The cabinet door of our loading cart closes with a quarter-turn cam, which needs something on the frame to pull against. Measure sideways from the flat side of the steel door post, and inward from the door's outer face.

The post occupies depths 1.5 to 51.5. The latch's spindle is 122 mm from the post. When shut, its cam lies level, is 32 wide and reaches to 34 from the post; its pulling face is at depth 26.2. It opens by swinging upward. The door also has a folded edge, 55 from the post, which ends at depth 20 and should rest on the same piece when shut.

Allow for 300 N from somebody tugging at the locked door. Chips and mist get in while it is open. We need 150 a year.

The door's folded edge ends at 20 mm and the cam pulls at 26.2, so a flat plate 6 mm thick fits between them with 0.2 mm of play. The door rests on its front and the cam draws on its back. A plain laser-cut blank in S235 does this, welded by one end to the post; no fold or screw is needed.

It is 68 mm long. That carries it past the folded edge at 55 and gives the cam 34 mm of overlap. At 40 mm wide it has 4 mm to spare on each side of the 32 mm cam, up to its cut corners.

If 300 N acts right at the free end, the root sees 300 x 68 / (40 x 6² / 6) = 85 N/mm², well below the steel's yield of 235. The two free corners are cut back by 10 mm, so they do not catch sleeves or cables in the doorway.

The part in OpenSCAD (millimetres):

```openscad
// Strike. x runs from the post's flat side, and y = 0 is level with the spindle; z = 0 is the back, at depth 26, and z points out toward the door's face.

$fn = 96;

CAM_T = 6;
STRIKE_L = 68;
STRIKE_W = 40;
CHAMFER = 10;

module strike_sketch() {
    polygon([
        [0, -STRIKE_W / 2],
        [STRIKE_L - CHAMFER, -STRIKE_W / 2],
        [STRIKE_L, -STRIKE_W / 2 + CHAMFER],
        [STRIKE_L, STRIKE_W / 2 - CHAMFER],
        [STRIKE_L - CHAMFER, STRIKE_W / 2],
        [0, STRIKE_W / 2]
    ]);
}

linear_extrude(CAM_T) strike_sketch();
```
